Plug the tail of a flooded square beam on a soil-probe mast and steady the far end of the lead screw inside it. The beam is 70 mm square inside; from its centreline at the end face, the screw's 8 mm stainless journal lies 17 mm up and reaches from 17 to 2 mm inside the end, turning at up to 400 rpm with its thrust taken elsewhere. An M5 screw enters from each side 8 mm in and 24 mm up, the moving nut's screws stop about 25 mm inside the end, and water and sand must get out when the beam lies tail-down by 1 degree; 20 are made yearly.

One piece of acetal can be plug and bearing at once, since it runs wet on stainless steel and doesn't corrode. The journal only needs steadying, at 0.17 m/s and almost no load.

I mill it from plate, 69.7 mm square for an easy fit and 16 mm thick. That covers nearly all the journal and leaves about 9 mm to the nut's screws. The bore is 8.2 mm, with a lead-in on the inner side so the plug slides over the screw blind.

A slot 10 mm wide, open through the plug's lower edge, drains the tail. A round 10 mm hole at the same height would leave a sill 6 mm high, and water and sand would stay behind it until the beam is raised; at 1 degree the pool would reach about 340 mm up the beam. With the slot nothing stands above the beam's floor there, so the water runs out tail-down and takes the sand along. The side threads are 13 mm deep, because plastic needs more thread than metal.

CAD program (FreeCAD, mm):

```python
"""Beam cap."""

import FreeCAD as App
import Part
from FreeCAD import Vector

BEAM, BEAM_WALL, BEAM_W, BEAM_END_U = 76, 3, 52, 836
SCREW_W = 69
CAP_SCREW_U = 828
CAP_SCREW_W = 76
PITCH = {3: 0.5, 4: 0.7, 5: 0.8, 6: 1, 8: 1.25, 10: 1.5, 12: 1.5, 16: 1.5}
X, Z = Vector(1, 0, 0), Vector(0, 0, 1)


def turn(*corners):
    """Revolves (radius, z) corners about z."""
    points = [Vector(r, 0, z) for r, z in corners]
    face = Part.Face(Part.makePolygon(points + points[:1]))
    return face.revolve(Vector(0, 0, 0), Z, 360)


def sink(body, spots, way, *corners):
    """Cuts a turned shape at each spot; way points out of the metal."""
    tool = turn(*corners)
    for p in spots:
        place = App.Placement(Vector(*p), App.Rotation(Z, way))
        body = body.cut(tool.transformed(place.toMatrix()))
    return body


def tapped(body, spots, m, depth, way=Z):
    """Blind thread, with its core hole three pitches deeper."""
    core, end = round(m - PITCH[m], 1) / 2, depth + 3 * PITCH[m]
    return sink(body, spots, way, (0, 1), (m / 2, 1), (m / 2, -depth), (core, -depth), (core, -end), (0, -end - 0.6 * core))


def seat(body, spots, d, depth, way=Z, lead=0.5):
    """A bore with a lead-in."""
    return sink(body, spots, way, (0, 1), (d / 2 + lead + 1, 1), (d / 2, -lead), (d / 2, -depth), (0, -depth))


BEAM_ROOM = BEAM - 2 * BEAM_WALL


def make_beam_cap():
    """Closes the beam, drains it and is the lead screw's far bearing."""
    side = BEAM_ROOM - 0.3
    cap = Part.makeBox(side, side, 16, Vector(-side / 2, -side / 2, -16))
    cap = cap.makeFillet(3, [e for e in cap.Edges if e.BoundBox.ZLength > 15])

    # drain, open down to the beam's floor
    a, b, c, d = Vector(-5, -40, -17), Vector(-5, -24, -17), Vector(5, -24, -17), Vector(5, -40, -17)
    drain = Part.Wire([
        Part.LineSegment(a, b).toShape(),
        Part.Arc(b, Vector(0, -19, -17), c).toShape(),
        Part.LineSegment(c, d).toShape(),
        Part.LineSegment(d, a).toShape(),
    ])
    cap = cap.cut(Part.Face(drain).extrude(Vector(0, 0, 18)))

    cap = seat(cap, [(0, SCREW_W - BEAM_W, -16)], 8.2, 16, Z * -1)
    for s in (-1, 1):
        cap = tapped(cap, [(s * (BEAM_ROOM / 2 - 0.15), CAP_SCREW_W - BEAM_W, CAP_SCREW_U - BEAM_END_U)], 5, 13, X * s)
    return cap


result = make_beam_cap()
Part.show(result)
```
